Four identical wheels carry the two tracks of an underwater crawler, so 80,000 a year are needed. Measure from the wheel's inboard face. It turns on a fixed acetal bush, 29.3 mm in diameter at its root and tapering 0.7 degrees a side; a 38 mm disc stops it at 26.5 mm. A 12-tooth pinion, module 2, 20 degrees, shifted by 0.3, lies 51 mm from the axle and spans the first 11 mm. The track runs at 73.1 mm radius with 31 inner teeth to the turn, 3.5 mm high and 5.4 mm wide at the root, between 14.9 and 31.1 mm. A cover closes the outboard side with three hooks at 30 mm radius, 14 mm wide at most, which taper inboard to 11 mm wide at 14.5 mm. A screwdriver must pass at 49 mm radius. The pinion passes up to 4 N m to or from the wheel at 21 rpm, wet with chlorinated water and grit.

Gear, track sprocket and bearing have to run true to each other, so they are one moulding. Glass-filled PBT takes up little water, so the gear keeps its size.

Centres of 51 mm with a 12-tooth pinion give an internal ring of 63 teeth, 12 mm wide. At 4 N m the tooth force is 4 / 0.063 = 64 N, about 6 N per mm of face. The ring opens inboard and the track's drive blocks lie outboard of a 2.5 mm web, so both halves draw straight from the mould.

31 blocks, each 7.8 mm wide, stand between the track's teeth. 31 thin ribs carry the track's inboard edge over the gear without a thick rim. Six spokes, 9 mm deep, join hub and rim, and six 20 mm holes in the web let a screwdriver through. Three slots let the cover's hooks through.

The bore follows the bush's taper with 0.3 mm of clearance, and the hub stops 0.3 mm short of the disc.

The model, in build123d:

```python
"""Wheel."""

import math
from build123d import *

SIDES = (-1, 1)  # left, right
UP = (0, 0, 1)
DRAFT = 0.7
SLOPE = math.tan(math.radians(DRAFT))
ROOT = 0.8
HULL_Y = 148
TRACK_IN = 73.1
RIM_TEETH = 31
TOOTH_HEIGHT = 3.5
PITCH_ANGLE = 360 / RIM_TEETH
WHEEL_Y, WHEEL_WIDTH, WHEEL_R, RING_WIDTH, WEB = 151.5, 31.5, TRACK_IN, 12, 2.5
STUB_LENGTH = 30
BUSH_D = 29
HOOK_R = 30
HOOK_ANGLE = -22
HOOK_SLOT = 11.5
MODULE = 2
RING_TEETH = 63
SHIFT = 0.3
BACKLASH = 0.3


def post(at, d, height, way=UP, draft=DRAFT):
    """A round boss, peg or hole that narrows from d; a negative draft widens it."""
    plane, end = Plane(at, z_dir=way), d / 2 - height * math.tan(math.radians(draft))
    return Solid.make_cone(d / 2, end, height, plane) if draft else Solid.make_cylinder(d / 2, height, plane)


def bore(at, d, depth, way=UP):
    return post(at, d, depth, way, 0)


def slab(x, y, z):
    """A box between two values on each axis."""
    return Solid.make_box(abs(x[1] - x[0]), abs(y[1] - y[0]), abs(z[1] - z[0]), Plane((min(x), min(y), min(z))))


def block(x, y, z, r=0, draft=DRAFT):
    """A rib, pad or pocket with corner radius r, which narrows from z[0] to z[1]."""
    with BuildPart() as piece:
        with BuildSketch(Plane.XY.offset(z[0])):
            with Locations((sum(x) / 2, sum(y) / 2)):
                size = abs(x[1] - x[0]), abs(y[1] - y[0])
                RectangleRounded(*size, r) if r else Rectangle(*size)
        extrude(amount=abs(z[1] - z[0]), dir=(0, 0, math.copysign(1, z[1] - z[0])), taper=draft)
    return piece.part


def roots(piece, base, ribs):
    """The edges along which ribs stand on the skin of a solid or of a room."""
    return [edge for edge in piece.edges() if base.shell().distance_to(edge @ 0.5) < 0.01 and any(rib.distance_to(edge @ 0.5) < 0.01 for rib in ribs)]


def about(middle, size):
    return middle - size / 2, middle + size / 2


def turned(points):
    """A profile (r, z), revolved about z; a third figure rounds that corner."""
    profile = Face(Wire.make_polygon([(r, 0, z) for r, z, *_ in points]))
    for r, z, radius in (point for point in points if len(point) > 2):
        profile = profile.fillet_2d(radius, [profile.vertices().sort_by_distance((r, 0, z))[0]])
    return Solid.revolve(profile, 360, Axis.Z)


def polar(r, angle):
    return r * math.cos(math.radians(angle)), r * math.sin(math.radians(angle))


def gear_outline(teeth, root, tip, fatter, z):
    """Involute teeth, 20 degrees, with one on +x; fatter is added to their thickness."""
    pitch, pressure = MODULE * teeth / 2, math.radians(20)
    base, involute = pitch * math.cos(pressure), lambda a: math.tan(a) - a
    half = lambda r: math.degrees((MODULE * (math.pi / 2 + 2 * SHIFT * math.tan(pressure)) + fatter) / (2 * pitch) + involute(pressure) - involute(math.acos(min(base / r, 1))))
    radii, edges = [root, (max(root, base) + tip) / 2 - 0.3, tip], []
    if root < base:
        radii[1:2] = [base + (tip - base) * f for f in (0, 0.3, 0.65)]
    for k in range(teeth):
        a = 360 * k / teeth
        rising, falling = ([(*polar(r, a + s * half(r)), z) for r in radii] for s in SIDES)
        edges += [Edge.make_spline(rising), Edge.make_line(rising[-1], falling[-1]), Edge.make_spline(falling[::-1]), Edge.make_line(falling[0], (*polar(root, a + 360 / teeth - half(root)), z))]
    return Wire(edges)


def gear(teeth, root, tip, fatter, width):
    """A toothed block with mould draft."""
    lean = width * SLOPE
    return Solid.make_loft([gear_outline(teeth, root, tip, fatter, 0), gear_outline(teeth, root - lean, tip - lean, fatter - 2 * lean, width)], ruled=True)


def hook_slot():
    """Where a hook of the cover passes the wheel's web."""
    return Rot(0, 0, HOOK_ANGLE) * slab((HOOK_R - 4.6, HOOK_R + 0.1), about(0, HOOK_SLOT), (RING_WIDTH, RING_WIDTH + WEB))


web, root = RING_WIDTH + WEB, TRACK_IN - TOOTH_HEIGHT - 0.3
hub = HULL_Y + STUB_LENGTH - WHEEL_Y - 0.3
with BuildPart() as wheel:
    disc = add(turned([(14, 0), (17.2, 0), (17.4, RING_WIDTH, WEB / 2), (WHEEL_R, RING_WIDTH), (WHEEL_R, web), (root, web, 0.7),
                (root - 0.2, WHEEL_WIDTH), (root - 2.3, WHEEL_WIDTH), (root - 2.5, web, WEB / 2), (17.3, web, WEB / 2), (17.1, hub), (14, hub)]))
    with PolarLocations(0, 6, HOOK_ANGLE + 30):
        spokes = add(block((16.5, root - 1.5), (-1, 1), (web, web + 9)))
    fillet(roots(wheel, disc, [spokes]), ROOT)
    with PolarLocations(49, 6, HOOK_ANGLE):
        add(bore((0, 0, RING_WIDTH), 20, WEB), mode=Mode.SUBTRACT)
    with PolarLocations(0, 3):
        add(hook_slot(), mode=Mode.SUBTRACT)
    add([post((0, 0, 0), BUSH_D + 0.6, hub), post((0, 0, 0), BUSH_D + 1.8, 1, UP, 35)], mode=Mode.SUBTRACT)
    with PolarLocations(0, RIM_TEETH):  # teeth for the track, and ribs under its inboard edge
        add([Rot(0, 0, PITCH_ANGLE / 2) * block((root - 1, WHEEL_R - 0.2), (-3.9, 3.9), (web, WHEEL_WIDTH)), block((67.5, WHEEL_R - 0.1), (-1.1, 1.1), (RING_WIDTH, 0))])
    add(turned([(0, 0), (68.15, 0), (68.3, RING_WIDTH, WEB / 2), (71, RING_WIDTH), (71, RING_WIDTH + 1), (60, RING_WIDTH + 1), (60, RING_WIDTH), (0, RING_WIDTH)]) - gear(RING_TEETH, 62, 66.1, BACKLASH, RING_WIDTH))

result = wheel.part
```
